On the left thigh of a walking-assist frame, the cuff is clamped by M5 screws whose heads stand well clear of the bar. Each screw needs a smooth, light-coloured knob round it that fingers can hold while the cuff is moved up or down. Take the floor of the bar's groove as zero. The groove is 15 mm wide with 2 mm radii in its bottom corners, and the bar's outer face is at 9 mm along its middle; 13 mm radii along its sides bring it down to 8.8 mm at the groove's edges and 7.5 mm at 11 mm from the middle. A stock aluminium spacer, 10 mm outside and 20 mm long, stands on the floor round the screw; the knob has to stay on it. The screw is drawn to 3.5 N m, about 3.5 kN, and its head is 8.5 mm wide. The next knob's centre is 45 mm away. Hands, sweat and clothing touch it. Ten a year.

A plastic knob under the screw's head would see 3.5 kN on about 33 mm2, or 106 MPa, and acetal would creep. So the spacer takes the clamp force and the knob only grips the spacer.

I turn the knob from white acetal rod, which is smooth, shrugs off sweat and needs no finish. Its bore is 9.9 mm, a 0.1 mm press on the spacer, and its top lies flush with the spacer's at 20 mm.

The grip is 23 mm across and 11 mm high, from 9 mm outward, with a 1.5 mm chamfer on top. As the bar's sides fall away, its underside stands 0.2 mm off the groove's edges and 1.5 mm off the bar near its rim. It leaves 22 mm to the next knob for fingers. Below it a 14.5 mm stem enters the groove with 0.25 mm of play each side, so it slides along. The stem ends 2 mm above the floor, where it clears the corner radii and leaves the spacer alone to stand on the floor.

The part in build123d (millimetres):

```python
"""Spacer knob. Its sleeve is pressed in flush with the top and stands on the groove's floor, so that the screw clamps metal only.

Z points outward from the bar, and the groove's floor is at Z = 10.
"""

from build123d import *

LEAD_IN = 0.4
BAR_OUT = 19
GROOVE_W = 15
GROOVE_X = 10
GROOVE_R = 2
SPACER_D = 10
SPACER_L = 20
KNOB_D, KNOB_BORE, KNOB_FOOT, KNOB_TOP = 23, SPACER_D - 0.1, GROOVE_X + GROOVE_R, GROOVE_X + SPACER_L


def chamfered(corners):
    """(diameter, z) or (diameter, z, chamfer) corners as (radius, z) points."""
    points = [Vector(c[0] / 2, c[1]) for c in corners]
    out = []
    for k, (corner, p) in enumerate(zip(corners, points)):
        out += [p + (points[n % len(points)] - p).normalized() * corner[2] for n in (k - 1, k + 1)] if len(corner) > 2 else [p]
    return [(p.X, p.Y) for p in out]


def half_section(corners):
    with BuildSketch(Plane.XZ) as section:
        with BuildLine():
            Polyline(*chamfered(corners), close=True)
        make_face()
    return section.sketch


KNOB_OUTSIDE = [(KNOB_BORE, KNOB_FOOT, LEAD_IN), (GROOVE_W - 0.5, KNOB_FOOT, LEAD_IN), (GROOVE_W - 0.5, BAR_OUT), (KNOB_D, BAR_OUT, 0.5), (KNOB_D, KNOB_TOP, 1.5), (KNOB_BORE, KNOB_TOP)]

with BuildPart() as knob:
    revolve(half_section(KNOB_OUTSIDE), Axis.Z)

result = knob.part
```
